Two red LEDs make a toy robot's eyes, and an infrared receiver sits between them on the same board. I need one part that turns the two points of light into glowing ovals and keeps that light off the receiver.

Origin: middle of the board's front face; x across, y up, z forward. The board is 42 × 30.
- LEDs: 3 across, 5.2 high, at (±14, 8).
- Receiver: 5.8 × 7 and 4.7 high at (0, 8), its pins at y 3. It is a TSOP38238, for infrared at 38 kHz.
- A socket's solder pins: x ±3, y −7.
- Screws of 2.3: (±14, −10.5). They clamp the part between the board and two lugs whose rear faces stand at z 1.6.
- Free depth at the eyes: 10.

It carries no load beyond its own weight in a drop. One per toy, 100,000 a year.

White polystyrene is cheap and, in a thin wall, milky enough to spread the light. The part is a 1.6 mm plate, which fills the gap between board and lugs, with two oval cups on it, 16 by 11 mm and 7 deep.

Each cup is hollow, with walls of about 1.3 mm. The inside of its front stands 2.1 mm ahead of the LED's tip, and its outer edge is rounded by 2 mm. The walls between LED and receiver weaken the sideways light but don't keep it all off, as the brief asks: they are as thin and milky as the fronts that glow. The receiver bears what comes through, for its dark case filters out visible red, and it answers to infrared bursts at 38 kHz, not to a steady lamp. But the brief wants the light kept off, so the part as drawn needs a coat of opaque black, in a paint made for polystyrene, over its whole front side and the edges of the receiver's window. Only the flat fronts of the cups are masked, and glow as two ovals of about 11.5 × 6.5 mm.

An 8 × 11 mm window leaves the receiver and its pins free, so nothing dims the handset's signal. A second opening, 11 × 7 mm, clears the socket's solder points, so the plate lies flat. The cups taper by 3° inside and out and leave the mould in one straight pull. The plate is 47 mm wide, more than the board.

The model, in build123d:

```python
"""Eye baffle. Two milky cups spread the LEDs' light and dim what goes sideways to the receiver between them. z points forward from the board"""

from build123d import *

THIN = 1.6  # small mouldings
RIB = 1.3
CLEAR = 2.6
EYE_SCREWS = [(14, 158.5), (-14, 158.5)]
EYE_X = 14
EYE_Z = 177
EYE_CUP = (16, 11, 7)
EYE_BOARD = (42, 30)
EYE_BOARD_Z = 169
EYE_SOCKET = (0, -7)

wide, high, deep = EYE_CUP
with BuildPart() as baffle:
    with BuildSketch():
        RectangleRounded(EYE_BOARD[0] + 5, EYE_BOARD[1], 5)
    extrude(amount=THIN)
    with BuildSketch(Plane.XY.offset(THIN)):
        with Locations((EYE_X, EYE_Z - EYE_BOARD_Z), (-EYE_X, EYE_Z - EYE_BOARD_Z)):
            SlotOverall(wide, high)
    extrude(amount=deep, taper=3)
    fillet(baffle.edges().group_by(Axis.Z)[-1], 2)
    with BuildSketch():
        with Locations((EYE_X, EYE_Z - EYE_BOARD_Z), (-EYE_X, EYE_Z - EYE_BOARD_Z)):
            SlotOverall(wide - 2 * RIB, high - 2 * RIB)
    extrude(amount=deep + THIN - RIB, taper=3, mode=Mode.SUBTRACT)
    with BuildSketch():
        with Locations((0, EYE_Z - EYE_BOARD_Z - 1)):
            RectangleRounded(8, 11, 1)  # receiver
        with Locations((EYE_SOCKET[0], EYE_SOCKET[1] - 1.5)):
            RectangleRounded(11, 7, 1)  # the socket's pins
        with Locations(*[(x, z - EYE_BOARD_Z) for x, z in EYE_SCREWS]):
            Circle(CLEAR / 2)
    extrude(amount=THIN, mode=Mode.SUBTRACT)

result = baffle.part
```
